- Middle gear of a two-stage spur drive for a robot's sweeping brush.
- Driven by: a nylon motor pinion, 11 teeth, module 0.5, 20°, profile shift +0.3, at 18 mm centres.
- Drives: an acetal gear, 61 teeth, shift −0.3, 3 wide, on the motor's axis and so also at 18 mm centres.
- Total reduction: about 31:1, shared equally.
- Turns on a fixed 2 mm steel pin between thrust faces 7.3 apart. From the lower face, the driven gear's teeth lie at 0.15 to 3.15 and the motor pinion's at 3.85 to 7.55.
- Output: 160 rpm, 0.12 N m when the brush jams.
- Needed: 100,000 a year, quiet enough for a living room.

Two equal stages of 61/11 give 30.8:1, so this gear has 61 teeth on top and 11 below. Eleven teeth would be undercut at the root. A shift of +0.3 removes most of that, and −0.3 on the wheel keeps the centres at 18.

A jam puts 0.12 / 0.01525 = 7.9 N on the small teeth. Over 3 mm of face, with a form factor of 0.3, that is 7.9 / (3 × 0.5 × 0.3) = 18 MPa, which acetal carries. It also slides well on the steel pin. At this volume I mould both rows in one piece; hobbing would cost a cut for every gear.

The wheel is 3 wide and the pinion 4, 7 in all, which leaves 0.15 at each end. A recess thins the wheel's web to 1.6 and keeps the sections even. The bore is 2.2, and 1.2 mm of wall remains under the small teeth.

The model, in CadQuery:

```python
"""Side compound gear, drawn upside down: z = 0 is the wheel's outer end, which faces the upper thrust face, and z runs down toward the lower one."""

from math import acos, cos, degrees, pi, radians, sin, tan
import cadquery as cq


def polar(r, angle):
    return r * cos(radians(angle)), r * sin(radians(angle))


THIN = 1.6
PLAY = 0.2
LEAD_IN = 0.3
SHIFT = 0.3
BACKLASH = 0.1
PIN_D = 2
SIDE_MODULE, SIDE_PINION_N, SIDE_WHEEL_N, SIDE_COMPOUND_W, SIDE_FACE = 0.5, 11, 61, 7, 3


def teeth(module, n, shift=0):
    """An involute spur gear of 20 degrees with a tooth on +x."""
    pitch, pressure = module * n / 2, radians(20)
    base, tip, root = pitch * cos(pressure), pitch + module * (1 + shift), pitch - module * (1.25 - shift)
    start = base if base > root else root
    thick = module * (pi / 2 + 2 * shift * tan(pressure)) - BACKLASH / 2

    def half(r):
        roll = acos(min(base / r, 1))
        return degrees(thick / (2 * pitch) + tan(pressure) - pressure - tan(roll) + roll)

    middle = (2 * start + tip) / 3
    outline = cq.Workplane("XY").moveTo(*polar(root, -half(start)))
    for k in range(n):
        a = 360 * k / n
        if start > root:
            outline = outline.lineTo(*polar(start, a - half(start)))
        outline = (
            outline.threePointArc(polar(middle, a - half(middle)), polar(tip, a - half(tip)))
            .lineTo(*polar(tip, a + half(tip)))
            .threePointArc(polar(middle, a + half(middle)), polar(start, a + half(start)))
        )
        if start > root:
            outline = outline.lineTo(*polar(root, a + half(start)))
        if k < n - 1:
            outline = outline.lineTo(*polar(root, a + 360 / n - half(start)))
    return outline.close()


module = SIDE_MODULE
small = SIDE_PINION_N
large = SIDE_WHEEL_N
width = SIDE_COMPOUND_W
face = SIDE_FACE

wheel = teeth(module, large, -SHIFT).extrude(face)
recess = cq.Workplane("XY").circle(module * (large - 9) / 2).circle(6 / 2).extrude(face - THIN)
pinion = teeth(module, small, SHIFT).extrude(width - face).translate((0, 0, face))

# The pin's bore, with a lead-in at each mouth
r = (PIN_D + PLAY) / 2
bore = (
    cq.Workplane("XZ")
    .polyline([
        (0, 0),
        (r + LEAD_IN, 0),
        (r, LEAD_IN),
        (r, width - LEAD_IN),
        (r + LEAD_IN, width),
        (0, width),
    ])
    .close()
    .revolve(360, (0, 0), (0, 1))
)

result = wheel.cut(recess).union(pinion).cut(bore)
```
